Above the truck's body hangs a console with the navigation computer. Its rear panel carries everything inside; 300 a year. The panel leans 35°. The datum is on the centre line, 1 mm below the lower rim of the console's cover, with heights along the slope.

- Two welded-frame gussets meet its back at x ±160, from 55 to 300 up.
- A plastic cover goes over the front. Its rim is 238.5 mm either side of the middle up to 142, narrowing to 139 at 499. Its lower corners have a 30 mm radius.
- The cover's hexagonal spacers stand at (±112, 120) and (±54, 450), with M5 screws from behind.
- Computer, 1.8 kg: M5 x 10 at x ±93, 285 and 375 up. Converter, 0.4 kg: M5 x 10 at (±68, 62). Both have feet 5 mm thick.
- Plugged cables come through between 120 and 190 up; one more leaves near the top for the roof.

The weights are small, so threads and access set this panel rather than strength. I cut it by laser from 5 mm S235 and weld it to the gussets. The screws of computer and converter have 5 mm left below their feet, which is just the plate's thickness, so tapped holes replace loose nuts that nobody could hold behind a leaning panel.

The outline follows the cover's rim, less than 1 mm inside it along the sides: 238 mm either side of the middle, then narrowing to 140 at the top, with a 120 mm radius at the shoulder. The lower corners have the cover's own 30 mm radius: with 10 mm, each would stand out 8 mm past the cover.

The cable window is 160 x 70 mm with 20 mm corners, so whole plugs pass and the leads meet no sharp corner. A slot of 60 x 25 mm near the top serves the roof cable. Round corners don't blunt a laser-cut edge, though, and bare edges would chafe the leads as the truck drives, so I line both window and slot with EPDM U edge trim for 5 mm plate. It goes on after welding and painting, before the cables go in. At 1.5 mm thick it leaves 157 x 67 mm clear in the window and 57 x 22 mm in the slot. Four 5.5 mm holes take the spacers' screws.

The part in build123d (millimetres):

```python
"""Console back."""

import math
from build123d import *

CLEAR = {3: 3.4, 4: 4.5, 5: 5.5, 6: 6.6, 8: 9, 10: 11, 12: 13.5, 16: 17.5}  # ISO 273, medium
SIDES = (-1, 1)
CUT = Mode.SUBTRACT


def sin(degrees):
    return math.sin(math.radians(degrees))


def cos(degrees):
    return math.cos(math.radians(degrees))


def rect(x0, x1, y0, y1, r=0):
    (x0, x1), (y0, y1) = sorted((x0, x1)), sorted((y0, y1))
    return [(x0, y0, r), (x1, y0, r), (x1, y1, r), (x0, y1, r)]


def both(half):
    """The corners of a symmetric outline, or a symmetric pattern, from its right half."""
    return [*half, *[(-p[0], *p[1:]) for p in reversed(half) if p[0]]]


def grid(wide, high, about=(0, 0)):
    return sorted({(about[0] + i * wide / 2, about[1] + j * high / 2) for i in SIDES for j in SIDES})


def sized(d, spots):
    return [(x, y, d) for x, y in spots]


def path(corners, closed=True):
    """Lines through corners (x, y) or (x, y, radius), with a tangent arc at each radius."""
    edges, ends = [], []
    for k, corner in enumerate(corners):
        here, radius = Vector(corner[:2]), corner[2] if len(corner) > 2 else 0
        if not radius:
            ends.append((here, None, here))
            continue
        back, on = ((Vector(corners[(k + step) % len(corners)][:2]) - here).normalized() for step in SIDES)
        half = back.get_angle(on) / 2
        reach = radius * cos(half) / sin(half)
        ends.append((here + back * reach, here + (back + on).normalized() * (radius / sin(half) - radius), here + on * reach))
    for k, (start, middle, end) in enumerate(ends):
        if middle is not None:
            edges.append(Edge.make_three_point_arc(start, middle, end))
        following = ends[(k + 1) % len(ends)][0]
        if (closed or k < len(ends) - 1) and (following - end).length > 1e-6:
            edges.append(Edge.make_line(end, following))
    return Wire(edges)


def blank(corners, holes=(), windows=(), on=Plane.XY):
    """A sketch: an outline less round holes (x, y, diameter) and windows."""
    def area(points):
        turn = sum(a[0] * b[1] - b[0] * a[1] for a, b in zip(points, [*points[1:], points[0]]))
        return Face(path(points if turn > 0 else points[::-1]))

    with BuildSketch(on) as sketch:
        add(area(corners))
        for window in windows:
            add(area(window), mode=CUT)
        for d in {hole[2] for hole in holes}:
            with Locations(*[hole[:2] for hole in holes if hole[2] == d]):
                Circle(d / 2, mode=CUT)
    return sketch.sketch


BACK_T = 5
SERVICE_SCREWS = both([(112, 120), (54, 450)])
COMPUTER_Y, CONVERTER_AT, BACK_WAY = 330, (0, 62), rect(-80, 80, 120, 190, 20)

holes = sized(CLEAR[5], SERVICE_SCREWS) + sized(5, grid(186, 90, (0, COMPUTER_Y)) + grid(136, 0, CONVERTER_AT))
with BuildPart() as back:
    # The lower corners have the cover's radius; window and slot are lined with edge trim after painting
    extrude(blank(both([(238, 1, 30), (238, 140, 120), (140, 494, 20)]), holes, [BACK_WAY, rect(-30, 30, 455, 480, 10)]), BACK_T)

result = back.part
```
